A circuit breaker's opening spring hangs from this part. The spring pulls almost straight down, with 760 N when the breaker is open and 1350 N when it's closed, over 10,000 operations.

Take x from the truck's centre, y rearward from the front cover and z upward, with the rails at z 4. Two M8 × 80 hexagon screws share the pull equally. They stand at x −26 and x 20, y 94, with their heads bearing at z 460. They draw up the spring's anchor bar at z 425, and a thin nut locks each one from below.

The roof's underside is at z 490, and the mechanism is open only to the front. On either side stands a frame plate, with its inner face at x ±38. Both plates have a window from y 106 rearward, between z 425 and 472. Wiring runs there, so stay ahead of y 115. We build 1,500 breakers a year.

Only 30 mm is free between the screws' seat and the roof, so an 80 mm screw can't be dropped in from above. I give the bridge two 8.5 mm slots, open at the front. Each screw slides in with its lock nut already on, and is clamped there.

The bridge is a flat piece of mild steel, 76 × 26 × 10 mm, laser-cut and welded between the two frame plates. At each end 22 of its 26 mm meet plate; the rest lies at the window.

Thickness follows from bending. With 675 N on each screw and the ends taken as free to tilt, the moment at the right slot is 11.2 N m. Behind that slot 11.75 mm of width remains, so the stress is 11,200/(11.75 × 10²/6) = 57 MPa. In 4 mm sheet it would be about 360 MPa, above the 235 MPa at which this steel yields.

It is powder-coated with the frame.

The part in OpenSCAD (millimetres):

```openscad
// Anchor bridge. x is the truck's; y 0 is the screws' line, at the truck's y 94,
// and z 0 is the underside, at its z 450.

$fn = 96;

SIDES = [-1, 1];
INNER_X = 38;
OPEN_X = -3;
OPEN_SCREW_X = 23;
BRIDGE_T = 10;
BRIDGE_W = 26;
SLOT_W = 8.5;

eps = 0.01;

w = BRIDGE_W / 2;

// A slot along y, centred on the origin; length is overall.
module slot(length, width) {
    hull()
        for (s = SIDES)
            translate([0, s * (length - width) / 2])
                circle(d = width);
}

// A flat piece on z = 0, with its open slots.
difference() {
    translate([-INNER_X, 3 - w, 0])
        cube([2 * INNER_X, BRIDGE_W, BRIDGE_T]);

    for (s = SIDES)
        translate([OPEN_X + s * OPEN_SCREW_X, -w, -eps])
            linear_extrude(BRIDGE_T + 2 * eps)
                slot(2 * w + SLOT_W, SLOT_W);
}
```
